A robot that backs into its charging dock has its emergency button on the rear wall. The button must not be knocked there, so we want it sunk in a recess, 300 a year.

Datum: the inner face of the rear wall, on the button's axis. The wall is 1.21 mm painted steel with a round 53 mm opening. The button mounts in a 16.2 mm hole, measured after painting, from which its head stands 27 mm toward the user. The head is 28 mm across and 13 mm thick, and is released by twisting it with the fingertips. Its contacts reach 34 mm behind the mounting face.

Everything must end within 80 mm of the wall. The recess shows from outside and should look like part of the wall. It takes the push of a thumb.

A round recess in painted steel, at 300 a year, suits spinning: a laser-cut disc of 1.21 mm DC01 is formed over one cheap cone. A pressed cup would need a pair of dies. The same steel as the wall can be spot welded and painted with it.

The cup is 35 mm deep, so the head ends 9 mm inside the wall's outer face, where a flat dock face cannot touch it. The contacts end 69 mm from the wall. The price is that a finger can press it but not a flat palm.

The mouth is 53 mm, measured to the corner before rounding, like the wall's opening, and the floor 36. The taper eases forming and leaves 10 mm round the top of the head for fingertips. A flange 72 mm across lies behind the wall for the welds. Bends have a 2.5 mm inner radius. At the mouth that makes 3.7 mm on the side that shows, so the cup curves away behind the wall's edge and leaves a groove 1.4 mm wide and 2.9 mm deep all round. Left open, the groove would show as a dark ring, and the recess wouldn't look like part of the wall. So it is filled after painting with sealant in the wall's colour, wiped flush with the wall's edge before the button goes in. The sealant is a neutral-curing one, which doesn't attack steel, as paint hardly reaches the bottom of the groove. The price is a small job by hand on each robot. The floor's hole is 16.4 mm and closes to 16.2 under the paint.

The part in CadQuery (millimetres):

```python
"""Stop cup."""

import cadquery as cq

T_SKIN = 1.21
STOP_MOUTH = 53
STOP_HOLE = 16.4
CUP_DEPTH, CUP_FLOOR, CUP_FLANGE, CUP_BEND = 35, 36, 72, 2.5  # the groove between the mouth's bend and the wall is filled with sealant after painting


def folded(points, t, r=None):
    """The section of a bent sheet: one face follows the points, the metal lies to their left, and bends have the inner radius r."""
    r = r or t
    near = [cq.Vector(*p) for p in points]
    ways = [(b - a).normalized() for a, b in zip(near, near[1:])]
    lefts = [cq.Vector(-w.y, w.x) for w in (ways[0], *ways, ways[-1])]
    far = [p + (a + b) * (t / (1 + a.dot(b))) for p, a, b in zip(near, lefts, lefts[1:])]
    section = cq.Sketch().polygon([p.toTuple() for p in (*near, *reversed(far), near[0])])
    for a, b, p, q in zip(ways, ways[1:], near[1:], far[1:]):
        outer, inner = (p, q) if a.cross(b).z > 0 else (q, p)
        section.reset().vertices(cq.selectors.NearestToPointSelector(outer.toTuple())).fillet(r + t)
        section.reset().vertices(cq.selectors.NearestToPointSelector(inner.toTuple())).fillet(r)
    return section.reset()


def cup_section():
    """Half the section of the stop cup, from its floor at z = 0 to its flange."""
    return folded([(CUP_FLANGE / 2, CUP_DEPTH), (STOP_MOUTH / 2, CUP_DEPTH), (CUP_FLOOR / 2, 0), (STOP_HOLE / 2, 0)], T_SKIN, CUP_BEND)


section = cup_section()
result = cq.Workplane("XZ").placeSketch(section).revolve(360, (0, 0, 0), (0, 1, 0))
```
